- A fixed screw in a plane's cast-iron bed. A clamping cap hooks under its head, and its height sets the clamp force.
- Measured from the bed's surface: the cap's seat for the head is 11.3 mm up. The seat is 7.9 mm in diameter, and the cap's keyhole has an 8.6 mm eye and a 5.3 mm slot.
- The blade lies between, up to 3.8 mm above the bed. It lifts off over the head through a slot 8.2 mm wide. The upper plate, from 1.8 to 3.8 mm, runs against the shank as a stop.
- The bed allows a thread up to 6.5 mm deep.
- Pull: about 590 N. An eighth of a millimetre of height changes the clamp by its whole working force, so it must set finely.
- Flat screwdriver; 1,500 a year.

Fine setting decides the thread. M5 x 0.5 turns a quarter for the 0.125 mm that makes the working force; the standard 0.8 mm pitch would need less than a sixth of a turn.

The shank is 17 mm long under the head, so 5.7 mm sits in the iron when the head touches its seat, and 0.8 mm is left for tightening. At 590 N the thread's 4.4 mm core carries about 40 MPa, so plain free-cutting steel will do, turned from bar.

Only the last 7.3 mm is threaded. The thread ends 1.6 mm above the bed, below the upper plate, which therefore stops against smooth steel and not against a thread.

The head is 7.8 mm across: it fits the 7.9 mm seat closely, and passes both the cap's eye and the blade's slot. It is domed, with a screwdriver slot 1 mm wide and 1.4 mm deep.

The part in OpenSCAD (millimetres):

```openscad
// Cap screw. z = 0 is the underside of the head, 11.3 mm above the bed; the shank points to -z.

$fn = 96;

fine = 0.5;  // M5 x 0.5 in the bed, so that the clamp is set finely
cap_head_d = 7.8;
cap_head_h = 2.6;
cap_dome = 1.3;
cap_screw_d = 5;
cap_screw_l = 17;
drive_w = 1;
drive_depth = 1.4;
d = cap_screw_d;
pitch = fine;
length = cap_screw_l;
head_d = cap_head_d;
head_h = cap_head_h;
dome = cap_dome;

tip = 0.75 * pitch;
dome_r = (pow(head_d / 2, 2) + pow(dome, 2)) / (2 * dome);
dome_angle = asin(head_d / 2 / dome_r);
dome_steps = 16;
eps = 0.01;

module screw() {
    rotate_extrude()
        polygon(concat(
            [
                [0, -length],
                [d / 2 - tip, -length],
                [d / 2, tip - length],
                [d / 2, 0],
                [head_d / 2, 0]
            ],
            // dome, from the rim to the top
            [
                for (i = [0 : dome_steps])
                    let (a = dome_angle * (1 - i / dome_steps))
                    [dome_r * sin(a), head_h - dome_r + dome_r * cos(a)]
            ]
        ));
}

module slot() {
    translate([-head_d / 2 - eps, -drive_w / 2, head_h - drive_depth])
        cube([head_d + 2 * eps, drive_w, drive_depth + eps]);
}

difference() {
    screw();
    slot();
}
```
